The inner end of a 7 mm tether with an aramid braid has to be held on its spool, and its plugs must stay reachable inside the core. One piece should do both. We build 60 spools a year.

The core is a tube, 228.6 mm outside and 222.3 inside. From one end a window is cut in it, 108 mm wide and 70 long, with 10 mm corners at its inner end. A spool flange closes that end. Under the window, 22.5 degrees each side of its middle, lie two bars with their outer edge at radius 111. Each has an M3 thread that points outward, 35 mm from the flange. A box inside the core reaches out to radius 85.

The first turn of tether lies on the core beside the flange, and the next layers lie on top, so nothing may stand out. Don't bend the tether tighter than 50 mm radius. With the last turn run off, a hard pull on the crank puts 660 N on it.

I make it a hatch that continues the core's own curve, so the tether winds over it as over the tube. It fills the window with 0.3 mm of play and is held by two sunk M3 screws. A hard pull comes on the screws first, as their sunk heads sit in the hatch without play. It runs 29 mm to one side of them, so each takes about 400 N: 80 MPa in the screw, which is little, but at least 44 MPa on the PA12 under its head, which is near its strength. If the PA12 gives, the window's edge catches the hatch.

At the flange end a boss 66 mm wide and 11 thick reaches in to radius 88, clear of the box. Through it runs a curved channel, 7.6 mm across, with a bend radius of 55 mm. It leaves the surface at a tangent, so the tether has no kink. The braid is potted in about 45 mm of channel, where 660 N make some 0.6 MPa of shear.

A curved channel inside a curved shell can't be drilled, but prints in PA12 without tooling. The edge where the tether leaves runs out thin, and carries no load.

CAD program (build123d, mm):

```python
"""Tether anchor. The core's hatch. The tether's braid is potted into its bend, and the plugs are made through the opening."""

import functools
import math
from build123d import *

CLEAR = {2.5: 2.9, 3: 3.4, 4: 4.5, 6: 6.6}
SINK = {3: 6.72, 4: 8.96}  # ISO 10642
SPOOL_V = (31, 183)
CORE_BARS, CORE_BAR_R, CORE_BAR_D, CORE_BAR_TURN = 8, 106, 10, 4
CORE_D, CORE_PLAY, CORE_END_PLAY, TUBE_SCREW_IN, TUBE_SCREW_UNDER = 228.6, 0.15, 0.2, 35, 0.2  # a 9 inch tube, bored to slide over the bars and screwed to each
CORE_WALL = (CORE_D - CORE_BAR_D) / 2 - CORE_BAR_R - CORE_PLAY
HATCH_TURN, HATCH_W, HATCH_L, HATCH_R, HATCH_PLAY = CORE_BAR_TURN + 3.5 * 360 / CORE_BARS, 108, 70, 10, 0.3  # it lies on two bars
ANCHOR_BOSS, ANCHOR_BEND_R, ANCHOR_EXIT = (88, 66, 11), 55, 24  # inner radius, width and thickness; the tether's end is potted into a bend in it
TETHER_D = 7
AFT = (0, 1, 0)


def polar(radius, angle):
    return (radius * math.cos(math.radians(angle)), radius * math.sin(math.radians(angle)))


def toward(point, way):
    """A place whose z points along way, and whose x lies as near to the frame's x as it can."""
    way = Vector(way).normalized()
    return Plane(origin=point, z_dir=way, x_dir=AFT if abs(way.X) > 0.999 else Vector(1, 0, 0) - way * way.X).location


def outline(points, plane=Plane.XY, r=0):
    """A polygon with corners of radius r; a point's third number is its own radius."""
    with BuildSketch(plane) as sketch:
        with BuildLine():
            Polyline(*(p[:2] for p in points), close=True)
        make_face()
        for p in points:
            if radius := p[2] if len(p) > 2 else r:
                fillet(sketch.vertices().sort_by_distance((*p[:2], 0))[0], radius)
    return sketch.sketch


def half_section(points):
    """The (radius, z) outline of a turned piece; a point's third number is a chamfer there."""
    path = []
    for before, p, after in zip([points[-1], *points], points, [*points[1:], points[0]]):
        path += [tuple(Vector(p[:2]) + (Vector(q[:2]) - Vector(p[:2])).normalized() * p[2])[:2] for q in (before, after)] if len(p) > 2 else [p]
    return outline(path, Plane.XZ)


CORE_L, BAR_TURNS = SPOOL_V[1] - SPOOL_V[0], [CORE_BAR_TURN + 360 * k / CORE_BARS for k in range(CORE_BARS)]
TUBE_SCREW_Z = (CORE_L - TUBE_SCREW_IN, TUBE_SCREW_IN)


def on_core(radius):
    """Where the tube's screws go in, bar by bar; x runs through the hatch's middle, and z from the far flange."""
    return [toward((*polar(radius, turn - HATCH_TURN), z), (*polar(1, turn - HATCH_TURN), 0)) for turn in BAR_TURNS for z in TUBE_SCREW_Z]


def hatch_outline(inset):
    with BuildSketch(Plane.YZ) as hatch:
        with Locations((0, CORE_L)):
            RectangleRounded(HATCH_W - 2 * inset, 2 * (HATCH_L - inset), HATCH_R - inset)
    return hatch.sketch


@functools.cache
def core_tube():
    bore, ends = CORE_D / 2 - CORE_WALL, (CORE_END_PLAY, CORE_L - CORE_END_PLAY)
    with BuildPart() as tube:
        revolve(half_section([(bore, ends[0], 1), (CORE_D / 2, ends[0]), (CORE_D / 2, ends[1]), (bore, ends[1])]), Axis.Z)  # with a lead-in for the bars
        with Locations(*on_core(CORE_D / 2)):
            CounterSinkHole(CLEAR[3] / 2, SINK[3] / 2 + TUBE_SCREW_UNDER, CORE_WALL + 1, 90)
    return tube.part


ANCHOR_V = SPOOL_V[0] + CORE_END_PLAY + ANCHOR_BOSS[2] / 2
ANCHOR_CENTRE = polar((CORE_D + TETHER_D) / 2 - ANCHOR_BEND_R, ANCHOR_EXIT)

inner, width, thickness = ANCHOR_BOSS
with BuildPart() as anchor:
    add(core_tube())
    extrude(hatch_outline(HATCH_PLAY), CORE_D, dir=(1, 0, 0), mode=Mode.INTERSECT)
    with BuildSketch(Plane.XY.offset(CORE_L - CORE_END_PLAY)):
        Circle((CORE_D - CORE_WALL) / 2)
        Circle(inner, mode=Mode.SUBTRACT)
        Rectangle(CORE_D, width, align=(Align.MIN, Align.CENTER), mode=Mode.INTERSECT)
    extrude(amount=-thickness)
    with Locations(Location((*ANCHOR_CENTRE, SPOOL_V[1] - ANCHOR_V), (0, 0, 180))):
        Torus(ANCHOR_BEND_R, TETHER_D / 2 + 0.3, mode=Mode.SUBTRACT)

result = anchor.part
```
